This is the far half of a palletizer's column, 350 mm square and 2,958 long, joined to its partner along the middles of front and rear; it shares 4 kN m of tilt, and 100 are needed yearly. A counterweight 260 x 280 mm runs inside on a 20 mm bar along the far wall. Heights are from the lower end, widths from the column's axis. Rear: access at 363 and 1463 (130 x 400; M5 at 82, spaced 210) and 2808 (150 x 200; M5 at 90, ±115), cables at 60/48, M12 x 1 nipple at 50/93. Front: pulley 88 wide, up to 231; M8 at 70/71 and 70/171; 20 mm pin at 50/2436. Far wall, front negative: pin 25/2436; cables 80/53; M8 screws −82/23 and −82/63; M4 at 80, from 158 and 1688, four each, pitch 400; M5 at −78.5, from 328, six, pitch 450; M6 at −110 and −140, heights 171 and 2795; M6 at 139.5, from 1608, four, pitch 400.

Stiffness decides here. With 8 mm walls the closed column has a gross second moment of 2.07 × 10⁸ mm⁴, and 4 kN m applied 2.6 m up tilts it by only 0.24 mm per metre of arm.

The half is a channel of S235, laser cut flat with its openings and bent twice to an outside radius of 20 mm. Being open, it lets the guide bar be welded along its whole length, which nobody could reach in a finished tube.

The seams run through the middles of the access windows, so each half carries half of every window. Their corners are rounded 12 mm. The pulley gets an opening 112 mm wide and 245 high at the foot, 12 mm clear to each side.

Cables pass 50 mm holes that take grommets, and the pin passes 22 mm holes. The 8 mm wall is thick enough to tap directly for all the small fittings.

The part in build123d (millimetres):

```python
"""Far column half."""

from build123d import *

def corners(x, y):
    return [(x, y), (-x, y), (-x, -y), (x, -y)]


def row(pitch, count):
    return [(k - (count - 1) / 2) * pitch for k in range(count)]


LIFT_DOWN, LIFT_UP = 95, 2065
CLEAR = {3: 3.4, 4: 4.5, 5: 5.5, 6: 6.6, 8: 9, 10: 11, 12: 13.5, 16: 17.5}
CABLE_HOLE = 50  # takes a grommet
FACED = 22
DRUM_TOP = 722
RING_H = 56
GREASE_Y = (-50, 50)
GREASE_Z = 915
GREASE_NIPPLE = (12, 1, 8)
TABLE_Z = DRUM_TOP + RING_H
TABLE_TOP = TABLE_Z + FACED
COLUMN, COLUMN_WALL, COLUMN_R, COLUMN_L = 350, 8, 20, 3000
HALF = COLUMN / 2
COLUMN_TOP = TABLE_TOP + COLUMN_L
HEAD_T = 20
TUBE_Z = TABLE_TOP + FACED
TUBE_L = COLUMN_TOP - HEAD_T - TUBE_Z
PLACARD_Z = 1605
PLACARD_SIZE = (240, 330)
PLACARD_HOLES = corners(PLACARD_SIZE[0] / 2 - 10, PLACARD_SIZE[1] / 2 - 10)
DOOR_Z = (1185, 2285)
DOOR_WINDOW = (130, 400)
WINDOW_R = 12
DOOR_HOLES = [(x, y) for x in (-82, 82) for y in row(210, 3)]
TOP_DOOR_Z = 3630
TOP_DOOR_WINDOW = (150, 200)
TOP_DOOR_HOLES = corners(90, 115)
TURN_CABLE, BOX_CABLE, FAR_CABLE = (95, 880), (60, 870), (80, 875)  # holes in the near, rear and far wall, all below the counterweight's travel
RISER_DUCT_Z = (1580, 3110)
RISER_DUCT_HOLES = row(400, 4)
IDLER_WINDOW = (112, 245)
BLOCK_Z = (1148, 1493)
RUN_OUT = 45
CARRIAGE_Z = 1090
CARRIAGE_TOP = 1550
SWITCH_Z = (CARRIAGE_Z - LIFT_DOWN - 2, CARRIAGE_TOP + LIFT_UP + 2)  # the switches trip where the run-out begins
SWITCH_HOLES = [(-110, 0), (-140, 0)]
CLIP_X = -67
CLIP_Z = [2275 + z for z in row(450, 6)]
CLIP_SCREW = 11.5
LOCK_HOLE = 22
LOCK_Z = BLOCK_Z[0] + LIFT_UP + RUN_OUT
LOCK_FRONT = 50
LOCK_FAR = 25
PULLEY_W = 66
BELT_SPAN = 2960
WORM_FOOT = 103
HEAD_Z = COLUMN_TOP + WORM_FOOT
IDLER_Z = HEAD_Z - BELT_SPAN
IDLER_SPACER = 5
IDLER_GAP = PULLEY_W + 2 * IDLER_SPACER
CHEEK_HOLES = [(32, -50), (32, 50)]
WEIGHT_X = -20
REST_OFFSET = 62
REST_HOLES = (45, 85)
CHAIN_R = 100
CHAIN_Z = 2400
CHAIN_END = (35, 77, 60)
TROUGH_X = CHAIN_R + CHAIN_END[0] / 2
TROUGH_Z = CHAIN_Z - 20
TROUGH_L = 1300
TROUGH_HOLES = [(TROUGH_X + 22, TROUGH_L / 2 + z) for z in row(400, 4)]
X, Y, Z = Vector(1, 0, 0), Vector(0, 1, 0), Vector(0, 0, 1)


def on(origin, x, z):
    """The place at origin whose own x and z point the given ways."""
    return Plane(origin, x_dir=x, z_dir=z).location


def bent_section(plane, points, thickness, radius):
    """A strip of even thickness, to the left of a line of square bends."""
    ways = [(Vector(b) - Vector(a)).normalized() for a, b in zip(points, points[1:])]
    lefts = [Z.cross(way) * thickness for way in ways]
    shifts = [lefts[0], *(a + b for a, b in zip(lefts, lefts[1:])), lefts[-1]]
    others = [Vector(p) + s for p, s in zip(points, shifts)]
    with BuildSketch(plane) as section:
        Polygon(*points, *[(p.X, p.Y) for p in reversed(others)], align=None)
        for k, (a, b) in enumerate(zip(ways, ways[1:]), 1):
            inside, outside = (others[k], points[k]) if a.cross(b).Z > 0 else (points[k], others[k])
            fillet(section.vertices().sort_by_distance(inside)[0], radius)
            fillet(section.vertices().sort_by_distance(outside)[0], radius + thickness)
    return section.sketch


def column_walls():
    """Each wall's plane, seen from outside, with its tapped holes by thread and its cable holes."""
    def wall(out):
        return Plane(out * HALF - Z * TUBE_Z, x_dir=Z.cross(out), z_dir=out)

    return {
        "front": (wall(-X), {8: [(s * (IDLER_GAP / 2 + y), IDLER_Z + z) for y, z in CHEEK_HOLES for s in (-1, 1)]}, []),
        "near": (wall(-Y), {4: [(x, PLACARD_Z + z) for x, z in PLACARD_HOLES]}, [TURN_CABLE]),
        "rear": (wall(X), {5: [(y, middle + z) for middle in DOOR_Z for y, z in DOOR_HOLES] + [(y, TOP_DOOR_Z + z) for y, z in TOP_DOOR_HOLES],
                           GREASE_NIPPLE[0]: [(y, GREASE_Z) for y in GREASE_Y]}, [BOX_CABLE]),
        "far": (wall(Y), {4: [(-FAR_CABLE[0], middle + z) for middle in RISER_DUCT_Z for z in RISER_DUCT_HOLES], 5: [(CLIP_SCREW - CLIP_X, z) for z in CLIP_Z],
                          6: [(-x, z) for x, _ in SWITCH_HOLES for z in SWITCH_Z] + [(-x, TROUGH_Z + z) for x, z in TROUGH_HOLES]}, [(-FAR_CABLE[0], FAR_CABLE[1])]),
    }


def lock_seats():
    """Where the service pin passes the front and the far wall."""
    return [on((-HALF, LOCK_FRONT, LOCK_Z), Y, -X), on((LOCK_FAR, HALF, LOCK_Z), X, Y)]


def column_line(side):
    """The outside of the near (-1) or far (1) half of the column, from seam to seam."""
    return [(side * HALF, 0), (side * HALF, side * HALF), (-side * HALF, side * HALF), (-side * HALF, 0)]


side = 1

walls = column_walls()
with BuildPart() as half:
    extrude(bent_section(Plane.XY, column_line(side), COLUMN_WALL, COLUMN_R - COLUMN_WALL), amount=TUBE_L, dir=Z)
    for wall, size, z in (*[("rear", DOOR_WINDOW, z) for z in DOOR_Z], ("rear", TOP_DOOR_WINDOW, TOP_DOOR_Z), ("front", (IDLER_WINDOW[0], 2 * IDLER_WINDOW[1]), TUBE_Z)):
        with BuildSketch(walls[wall][0]):
            with Locations((0, z)):
                RectangleRounded(*size, WINDOW_R)
        extrude(amount=-COLUMN_WALL, mode=Mode.SUBTRACT)
    with Locations(*[on((WEIGHT_X - side * REST_OFFSET, side * HALF, TABLE_TOP + z - TUBE_Z), X, side * Y) for z in REST_HOLES]):
        Hole(CLEAR[8] / 2, COLUMN_WALL)
    with Locations(*[Pos(0, 0, -TUBE_Z) * seat for seat in lock_seats()]):
        Hole(LOCK_HOLE / 2, COLUMN_WALL)
    for plane, threads, cable_holes in walls.values():
        with BuildSketch(plane):
            for d, spots in (*threads.items(), (CABLE_HOLE, cable_holes)):
                if spots:
                    with Locations(*spots):
                        Circle(d / 2)
        extrude(amount=-COLUMN_WALL, mode=Mode.SUBTRACT)

result = half.part
```
